To lock a fuse holder onto a 35 mm rail, a sprung catch must slide behind its lower lip, give way when the holder is pressed on, and draw back with a screwdriver from below; 80,000 a year work at up to 80 °C beside 500 V DC parts. In mm from the rail's middle and front face, v up, w outward, the lip ends at v −17.5 and fills w −1 to 0; the holder guides the catch in a channel 10.4 wide, w −3.7 to −1.1, from v −38 to −17.65, with a hollow in front up to w 2.2 between walls at v −36.7 and −18.95; a 3 mm coil spring, about 16 long fitted, stands on the lower wall. Shutting the fuse drawer pushes up with an estimated 35 N at w 75, so the catch takes 35 × 75 / 33 = 80 N.

This is a flat slide, 10 mm wide and 2.3 mm thick, whose tip overlaps the lip by 1.8 mm. Its face to the lip is flat, so a pull cannot push it back. As the holder is pressed on, a bevel behind the tip lets the lip drive the catch down.

With 80 N at the middle of the overlap, 1.5 mm from the full section, bending gives 80 × 1.5 / (10 × 2.3² / 6) = 14 MPa, which PA6 carries.

A three-sided pocket in front holds the spring, and its end wall stops the catch against the upper wall. Its sides meet the lower wall after 2.5 mm of travel, with the tip 0.7 mm clear of the lip. The tail stands 3.5 mm out of the holder, with a slot for the screwdriver.

It is injection-moulded in flame-retardant PA6, without slides, as slot, pocket and bevel lie along one pull.

The model, in CadQuery:

```python
"""Rail catch."""

import cadquery as cq

RECESS, HOOK, LIP_SLOT = 17.65, 15.7, 1.2  # DIN foot
HOLDER_END = 38
SKIN = 1.3
CATCH_T, CATCH_W, CATCH_TRAVEL, CATCH_LUG = 2.3, 10, 2.5, 2
SPRING_ENDS = (SKIN - HOLDER_END, -RECESS - SKIN - CATCH_LUG)


def block(width, y0, y1, z0, z1):
    """A box centred on x, between two y and two z."""
    return cq.Workplane("XY", origin=(0, y0, z0)).box(
        width, y1 - y0, z1 - z0, centered=(True, False, False)
    )


top, back, (heel, seat) = -LIP_SLOT, -LIP_SLOT - CATCH_T, SPRING_ENDS
end = -HOLDER_END - 3.5

result = (
    cq.Workplane("YZ")
    .polyline([(end, back), (-HOOK - 2.4, back), (-HOOK, top - 0.6), (-HOOK, top), (end, top)])
    .close()
    .extrude(CATCH_W / 2, both=True)
    .union(block(6.4, heel + CATCH_TRAVEL, seat + CATCH_LUG, top, top + 3))
    .cut(block(3.4, heel, seat, top, top + 3))  # spring pocket
    .cut(block(6, end + 1.5, end + 3.3, back, top))  # for a screwdriver
)
```
